Between an encoder's cover and its base there is a gap of 0.8 mm, which this piece must seal against dust and oil mist, and reseal after service; 2,000 are needed a year. The gap is a round recess, 71 mm across, in a base whose opening is 55 mm across, with corners cut 28.8 mm from the axis; the cover's rim is 62 mm square outside, with cut corners and a 2.2 mm wall, and M3 screws pass 32.5 mm from the axis on the diagonals, through lugs of 4.5 mm radius in the cover, whose holes are 4.4 mm wide at the gasket. Inside, the nearest parts reach 26.5 mm from the axis.

Sheet 1 mm thick in a 0.8 mm gap is squeezed by 20 %. NBR stands the oil, and a steel-rule die cuts the flat outline cheaply.

The sides are 62 mm apart to match the cover, and the corners follow the recess at a radius of 35.2, so the recess's edge keeps the gasket centred while the cover goes on. The inside is 54 mm across with cut corners. That puts a 4 mm band under the 2.2 mm wall, with some to spare if the cover sits slightly off.

Round each screw the gasket has a notch, 3.6 wide and open to the outside, not a hole. The screws then lie outside the seal, with 3.5 mm of rubber between them and the encoder, and no thin ring of rubber is left to tear. Cover and base squeeze only 1.5 mm of that width, from the edge of the base's opening, 28.8 mm from the axis, to the edge of the lug's hole at 30.3 mm.

The part in CadQuery (millimetres):

```python
"""Cover gasket."""

import math
import cadquery as cq

EDGE = 0.3
DIAGONALS = (45, 135, 225, 315)
GASKET_T = 1
GASKET_SEAT_D = 71
COVER = 62
COVER_SCREW_R = 32.5


def polar(radius, angle):
    return radius * math.cos(math.radians(angle)), radius * math.sin(math.radians(angle))


def octagon_points(across, flat):
    a, f = across / 2, flat / 2
    return [(a, -f), (a, f), (f, a), (-f, a), (-a, f), (-a, -f), (-f, -a), (f, -a)]


GASKET_R, GASKET_INSIDE, GASKET_NOTCH = GASKET_SEAT_D / 2 - EDGE, (COVER - 8, 23), 3.6
GASKET_CORNER = 45 - math.degrees(math.acos(COVER / 2 / GASKET_R))
GASKET_OUTSIDE = [polar(GASKET_R, angle + k * GASKET_CORNER / 3) for angle in DIAGONALS for k in (-3, -1, 1, 3)]

notches = (
    cq.Workplane("XY")
    .polarArray(COVER_SCREW_R + GASKET_NOTCH, DIAGONALS[0], 360, 4)
    .slot2D(3 * GASKET_NOTCH, GASKET_NOTCH)
    .extrude(GASKET_T)
)

gasket = (
    cq.Workplane("XY")
    .polyline(GASKET_OUTSIDE).close()
    .polyline(octagon_points(*GASKET_INSIDE)).close()
    .extrude(GASKET_T)
    .cut(notches)
)

result = gasket
```
